- Design the rear support for a sliding lock on the side of a microplate stacker. The slide hooks over a screw head on the rear magazine.
- Measure x from the housing's outer face, y rearward from the rear magazine's centre, z from the housing's top edge.
- The slide's inner face runs at x = 19, z = -12.5 to 14.5, with 14 mm of travel along y. Nothing may stand out of the face that it rubs on.
- Its guide screw has 6 mm of M4 thread, at y = -9, z = -0.5.
- The magazine's boss comes down to z = 2.5 and reaches x = 1 at y = ±5. The screw head on it has its underside at z = 10.
- A 6 mm aluminium side plate lies behind the 1.5 mm housing sheet, up to z = -21.5. The sheet ends at y = 57.
- If the full machine is lifted by this magazine, the guide screw takes about 80 N upward.
- Spills and ethanol; 500 a year.

The slide runs 19 mm from the housing here, so the support is a solid block of that thickness, milled from 6061-T6.

- **Base:** it is 70 mm long and 17 mm high, and reaches down to where the side plate can hold it. Two M3 screws come from inside, through plate and sheet, into blind threads. The outer face therefore stays plain for the slide.
- **Screw spacing:** the guide screw stands 10 mm ahead of the first fixing screw, so 80 N tries to turn the block. The second screw is 45 mm further back and needs only 80 x 10 / 45 = 18 N to resist it.
- **Upright:** 25 mm long, it rises 5.5 mm above the housing's edge. That surrounds the guide screw's thread and stays 4.5 mm below the magazine's screw head.
- **Relief:** above the housing's edge the inner side is cut back by 2 mm, which leaves 1 mm to the seated boss.

The M4 thread is 8 mm deep for the screw's 6 mm.

The model, in CadQuery:

```python
"""Rear lock block right, in the machine's coordinates: the brief's zero point is at (80, 204, 155.5)."""

import cadquery as cq

HOUSING_X = 80
HOUSING_Z = 155.5
SHEET = 1.5
PLATE_T = 6
OUTER_X = HOUSING_X - SHEET
INNER_X = OUTER_X - PLATE_T
BOSS_X = 81
LOCK_REAR = (99, 195, 155)

x, y, z = LOCK_REAR

body = (
    cq.Workplane("YZ", origin=(HOUSING_X, 0, 0))
    .polyline([(y - 5, 122), (260, 122), (260, 139), (y + 20, 139), (y + 20, z + 6), (y - 5, z + 6)])
    .close()
    .extrude(x - HOUSING_X)
    .edges(cq.selectors.NearestToPointSelector(((HOUSING_X + x) / 2, y + 20, 139)))
    .fillet(3.5)
)

notch = cq.Workplane("XY", origin=(HOUSING_X, y - 5, HOUSING_Z)).box(
    BOSS_X + 1 - HOUSING_X, 25, z + 6 - HOUSING_Z, centered=False
)

# Tapped holes that end past the screws' tips.
taps = (
    cq.Workplane("YZ", origin=(INNER_X, 0, 0))
    .pushPoints([(205, 129), (250, 129)])
    .circle(3 / 2)
    .extrude(16 + 2)
)

lock_pin = cq.Workplane("YZ", origin=LOCK_REAR).circle(4 / 2).extrude(-8)

result = body.cut(notch).cut(taps).cut(lock_pin)
```
